- Inner of two grids that draw 600 mA of argon ions from a plasma. It stands at 1,200 V, the outer grid at -250 V, at worst -500 V.
- Datum: point C on the axis. The outer grid is a molybdenum dome, its underside 134.5 mm from C. Its 1,600 or so holes lie on lines through C: one on the axis, the rest staggered 3.35 mm apart in rows along 0°, in plan at 135 mm from C, out to 70.5 mm radius.
- Stay 1 mm from that dome, hole facing hole, hot or cold.
- Twelve 5 mm balls set the spacing: 96 mm radius, every 30° from 7.5°, centres 105.5 mm above C, 80 N each.
- A flat steel ring, 105 mm in outer radius, carries the rim 103.5 mm above C. Under each ball it has a radial slot, 3.2 mm wide, 4.7 mm long and 1 mm deep, for the 0.5 mm of ball that comes through the sheet.
- Six 8 mm ceramic stems (92 mm radius, every 60° from 52.5°) and the outer grid's post (94 mm, 262.5°, 6.4 mm over corners) pass through.
- Vacuum, ion bombardment, about 490 °C (estimate).
- 120 a year, with little money for tooling.

Molybdenum sputters slowly and grows like the outer grid, so the holes stay in line when hot. Spinning the sheet hot needs only a former, which suits 120 a year.

The dome's underside has a radius of 133 mm. With 0.5 mm of sheet, that leaves the 1 mm gap. Thickness counts as gap for the ions: √(1.5² + 1.2²) = 1.92 mm. At 1,450 V the holes' 73 cm² then pass 8.65×10⁻⁹ × 1,450^1.5 / 0.00192² × 0.0073 ≈ 0.94 A. A 1 mm sheet would pass only about 0.64 A.

The holes are 2.4 mm, on the same lines through C, and leave webs of 0.9 mm. Each is square to the sheet, which helps the drill.

Twelve 4 mm seats in the flat rim meet the balls 1.5 mm from their centres, and alone locate the grid. The stems therefore get 10 mm holes, 1 mm clear all round. The post gets 12 mm, which leaves 2.8 mm for 1,700 V. A second 12 mm hole lies 60° away.

CAD program (CadQuery, mm):

```python
"""Screen grid."""

from math import acos, cos, hypot, pi, radians, sin, sqrt
import cadquery as cq


def spaced(count, first):
    return [first + 360 * i / count for i in range(count)]


BODY_H = 251
PLATE_T = 6
PLATE_Z = BODY_H - PLATE_T
BOLT_R = 92
STACK_ANGLES = spaced(6, 52.5)
DOME_R, DOME_TOP, GRID_SECTORS = 135, 263.5, 12
HOLE_PITCH = 3.35
FIELD_R = 70.5
GRID_T, GRID_GAP, GRID_R, GRID_BLEND, SCREEN_HOLE = 0.5, 1, 105, 3, 2.4
DOME_Z = DOME_TOP - DOME_R
BALL_D, BALL_SEAT, BALL_R, BALL_ANGLES = 5, 4, 96, spaced(12, 7.5)
RIM_GAP = sqrt(BALL_D**2 - BALL_SEAT**2)
SPACER_H = 3
SUPPORT_T = 6
ACCEL_SUPPORT_Z = PLATE_Z - SPACER_H - SUPPORT_T
ACCEL_Z = ACCEL_SUPPORT_Z - GRID_T
SCREEN_Z = ACCEL_Z - RIM_GAP - GRID_T
SCREEN_DOME = DOME_R - 2 * GRID_T - GRID_GAP
STEM_ROOM = 10
POST_R = 94
ACCEL_POST = 262.5
SCREEN_POST = 202.5
POST_ROOM = 12


def circle_of(r, angles):
    return [(r * cos(radians(a)), r * sin(radians(a))) for a in angles]


def beamlets():
    """The direction of each pair of grid holes from the dome's centre; staggered rows in plan."""
    n = int(2 * FIELD_R / HOLE_PITCH)
    plan = [(HOLE_PITCH * (i + j % 2 / 2), HOLE_PITCH * j * sin(pi / 3)) for j in range(-n, n) for i in range(-n, n)]
    return [cq.Vector(x, y, sqrt(DOME_R**2 - x * x - y * y)).normalized() for x, y in plan if hypot(x, y) < FIELD_R]


def grid_section(dome_r, rim_z):
    """A grid's section from crown to edge, about the dome's centre."""
    rim = rim_z - DOME_Z
    slope = acos((rim + GRID_BLEND) / (dome_r + GRID_BLEND))
    blend_x = (dome_r + GRID_BLEND) * sin(slope)

    def on_dome(r, angle):
        return r * sin(angle), r * cos(angle)

    def on_blend(r, angle):
        return blend_x - r * sin(angle), rim + GRID_BLEND - r * cos(angle)

    top_r, top_blend = dome_r + GRID_T, GRID_BLEND - GRID_T
    return (
        cq.Workplane("XZ")
        .moveTo(0, dome_r)
        .threePointArc(on_dome(dome_r, slope / 2), on_dome(dome_r, slope))
        .threePointArc(on_blend(GRID_BLEND, slope / 2), (blend_x, rim))
        .lineTo(GRID_R, rim)
        .lineTo(GRID_R, rim + GRID_T)
        .lineTo(blend_x, rim + GRID_T)
        .threePointArc(on_blend(top_blend, slope / 2), on_dome(top_r, slope))
        .threePointArc(on_dome(top_r, slope / 2), (0, top_r))
        .close()
    )


RIM_HOLES = [(BALL_SEAT, BALL_R, BALL_ANGLES), (STEM_ROOM, BOLT_R, STACK_ANGLES), (POST_ROOM, POST_R, [ACCEL_POST, SCREEN_POST])]
dome_r = SCREEN_DOME
rim_z = SCREEN_Z
hole_d = SCREEN_HOLE

# one shell, in sectors that keep their own faces
sector = grid_section(dome_r, rim_z).revolve(360 / GRID_SECTORS, (0, 0, 0), (0, 1, 0))
first, *others = [sector.rotate((0, 0, 0), (0, 0, 1), a).val() for a in spaced(GRID_SECTORS, 0)]
grid = cq.Workplane(obj=first.fuse(*others))

for d, r, angles in RIM_HOLES:
    holes = cq.Workplane("XY").pushPoints(circle_of(r, angles)).circle(d / 2).extrude(DOME_R)
    grid = grid.cut(holes, clean=False)

# each hole on a radius of the dome
apertures = [cq.Solid.makeCylinder(hole_d / 2, 3 * GRID_T, way * (dome_r - GRID_T), way) for way in beamlets()]
result = grid.cut(cq.Compound.makeCompound(apertures), clean=False)
```
